A full 57 kg spray tank hangs by its two plastic shoulders between the side rails of a drone, and each shoulder needs a soft bearing that spreads about 280 N at rest and three times that in a hard landing. The rail's top is 25 mm wide, and the shoulder lies 8 mm above it; measured outward from the rail's inner edge, the shoulder is flat for only the first 12 mm before it rounds off, and along the rail it is flat for 227 mm. Spilt chemicals and rinse water run over the joint. Yearly need: 240.

Hard plastic on an aluminium rail would rub and load a few high spots, so a rubber strip fills the 8 mm gap. It is 200 mm long, inside the 227 mm flat, so its ends don't bear on the tank's rounded edges. Its 14 mm width covers the 12 mm flat and runs just under the start of the outer radius.

On the flat part the pressure at rest is 280 / (200 x 12) = 0.12 MPa, and 0.35 MPa in a 3 g landing. That is low for solid rubber, so the tank should keep its height.

EPDM suits water, sun and many spray chemicals. The strip is laser cut from 8 mm sheet, with 3 mm corners that are less likely to peel once it is glued to the rail.

The model, in OpenSCAD:

```openscad
// Tank pad. The origin is the middle of its underside, on the rail's top and 7 mm outward of the rail's inner edge; y runs along the rail.

$fn = 96;

ARM_Z = 700;
BEAM_H = 60;
FRAME_TOP = ARM_Z + BEAM_H / 2;
SHOULDER_Z = 738;
PAD_LENGTH = 200;
PAD_W = 14;

t = SHOULDER_Z - FRAME_TOP;
r = 3;

linear_extrude(t)
    offset(r)
        square([PAD_W - 2 * r, PAD_LENGTH - 2 * r], center = true);
```
